A rover wheel is driven and carried by this rotating part. Measure inboard from the face on which the wheel's hub seats. The hub has a 40 mm bore, a 6 mm web and six M5 holes on a 62 mm circle; a central M4 screw holds its cap. At 32 mm the reducer's cup bolts on, with a 10 mm bore and six M5 screws on a 19 mm circle. A crossed roller bearing of 50 mm bore lies at 22 to 30 mm, and a ring with eight M3 screws on a 42 mm circle clamps its inner race. A 55 mm lip seal runs at 12 to 20 mm in abrasive dust. The hub leaves 78 mm of diameter. Torque peaks at 54 N m, with 77 N m of tilt. Make eight a year.

The tightest joint is the reducer's small screw circle. 54 N m at 9.5 mm radius is 5.7 kN, and at a friction of 0.15 the six M5 screws need 6.3 kN of preload each. That calls for strong threads, so I use 7075-T6 and tap them 13 mm deep.

The part is turned, with the bearing seat and the cup's 10 mm pilot held to 0.02 mm of each other. The race rests on a 55 mm shoulder. Its seat ends 0.2 mm short of the race's edge, so the clamp ring bears on the race and not on the flange.

The shoulder's surface goes on as the seal's track, and hard anodising protects it from grit. A 74 mm disc, 10 mm thick, takes the wheel screws, and a pilot 5 mm long centres the hub. An annular pocket lightens the middle and leaves a 14 mm core for the cap's M4 thread.

The model, in FreeCAD:

```python
"""Output flange. z runs outboard, and the wheel's hub seats on the face at z = 134: a depth inboard of that face is 134 - z."""

import math
import FreeCAD as App
import Part
from FreeCAD import Vector

HUB_WEB_T = 6
HUB_PILOT, HUB_PCD, HUB_SCREWS = 40, 62, 6
FIT, EDGE = 0.04, 0.5  # play of a pilot, and its lead-in chamfer
REGISTER = 0.01
CUP_END_Z = 102
CUP_PCD = 19
CUP_BORE = 10
CROSS_BEARING, CROSS_Z = (50, 66, 8), 104
SEAL = (55, 68, 8)  # DIN 3760
CLAMP_SCREWS = 8
INNER_CLAMP_PCD = 42
INNER_CLAMP_GAP = 0.2
OUTPUT_D, OUTPUT_Z, HUB_Z = 74, 124, 134


def sin(a):
    return math.sin(math.radians(a))


def cos(a):
    return math.cos(math.radians(a))


def polar(r, a):
    return (r * cos(a), r * sin(a))


def bolt_circle(pcd, count, first=0):
    return [polar(pcd / 2, first + 360 * k / count) for k in range(count)]


def chamfered(profile):
    """Corners (diameter, z) or (diameter, z, chamfer) of a turned outline, as points in the XZ plane."""
    points = [Vector(p[0] / 2, 0, p[1]) for p in profile]
    out = []
    for k, (p, corner) in enumerate(zip(points, profile)):
        if len(corner) > 2:
            for i in (-1, 1):
                direction = points[(k + i) % len(points)] - p
                direction.normalize()
                out.append(p + direction * corner[2])
        else:
            out.append(p)
    return out


def half_section(profile):
    points = chamfered(profile)
    return Part.Face(Part.makePolygon(points + [points[0]]))


def ring_section(outer, inner, z0, z1):
    return half_section([(inner, z0), (outer, z0), (outer, z1), (inner, z1)])


def revolved(section):
    return section.revolve(Vector(0, 0, 0), Vector(0, 0, 1), 360)


def tapped(d, depth):
    """Half section of a blind thread: the tap drill goes three pitches further."""
    core, end = d - THREAD_PITCH[d], depth + 3 * THREAD_PITCH[d]
    return half_section([(0, 0), (d, 0), (d, -depth), (core, -depth), (core, -end), (0, -end - 0.18 * core)])


def tools_at(section, places):
    """The revolved section, once at each place."""
    return [revolved(section).transformed(place.toMatrix()) for place in places]


def from_below(points, z):
    return [App.Placement(Vector(x, y, z), App.Rotation(Vector(1, 0, 0), 180)) for x, y in points]


THREAD_PITCH = {2.5: 0.45, 3: 0.5, 4: 0.7, 5: 0.8, 6: 1, 8: 1.25}
HUB_HOLES = bolt_circle(HUB_PCD, HUB_SCREWS)
HUB_PILOT_END = HUB_Z + HUB_WEB_T - 1
CROSS_END_Z = CROSS_Z + CROSS_BEARING[2]
CROSS_SHAFT_D = CROSS_BEARING[0] - REGISTER
CUP_HOLES, CUP_THREAD = bolt_circle(CUP_PCD, 6), 13
INNER_CLAMP_HOLES, INNER_CLAMP_THREAD = bolt_circle(INNER_CLAMP_PCD, CLAMP_SCREWS, 180 / CLAMP_SCREWS), 7
CUP_SEAT_D, HUB_CAP_THREAD, OUTPUT_POCKET, OUTPUT_POCKET_Z = 30, 12, (34, 14), 122
OUTPUT_FLANGE = [(0, CUP_END_Z - 2), (CUP_BORE - REGISTER, CUP_END_Z - 2, EDGE), (CUP_BORE - REGISTER, CUP_END_Z), (CUP_SEAT_D, CUP_END_Z, EDGE), (CUP_SEAT_D, CROSS_Z + INNER_CLAMP_GAP),
                 (CROSS_SHAFT_D, CROSS_Z + INNER_CLAMP_GAP, EDGE), (CROSS_SHAFT_D, CROSS_END_Z), (SEAL[0], CROSS_END_Z, EDGE), (SEAL[0], OUTPUT_Z), (OUTPUT_D, OUTPUT_Z, EDGE),
                 (OUTPUT_D, HUB_Z, EDGE), (HUB_PILOT - FIT, HUB_Z), (HUB_PILOT - FIT, HUB_PILOT_END, EDGE), (0, HUB_PILOT_END)]

flange = revolved(half_section(OUTPUT_FLANGE))
flange = flange.cut(revolved(ring_section(*OUTPUT_POCKET, OUTPUT_POCKET_Z, HUB_PILOT_END)))
flange = flange.cut([Part.makeCylinder(5 / 2, HUB_Z - OUTPUT_Z, Vector(x, y, OUTPUT_Z)) for x, y in HUB_HOLES])
flange = flange.cut(tools_at(tapped(5, CUP_THREAD), from_below(CUP_HOLES, CUP_END_Z)))
flange = flange.cut(tools_at(tapped(3, INNER_CLAMP_THREAD), from_below(INNER_CLAMP_HOLES, CROSS_Z + INNER_CLAMP_GAP)))
flange = flange.cut(revolved(tapped(4, HUB_CAP_THREAD)).translated(Vector(0, 0, HUB_PILOT_END)))

result = flange
Part.show(result)
```
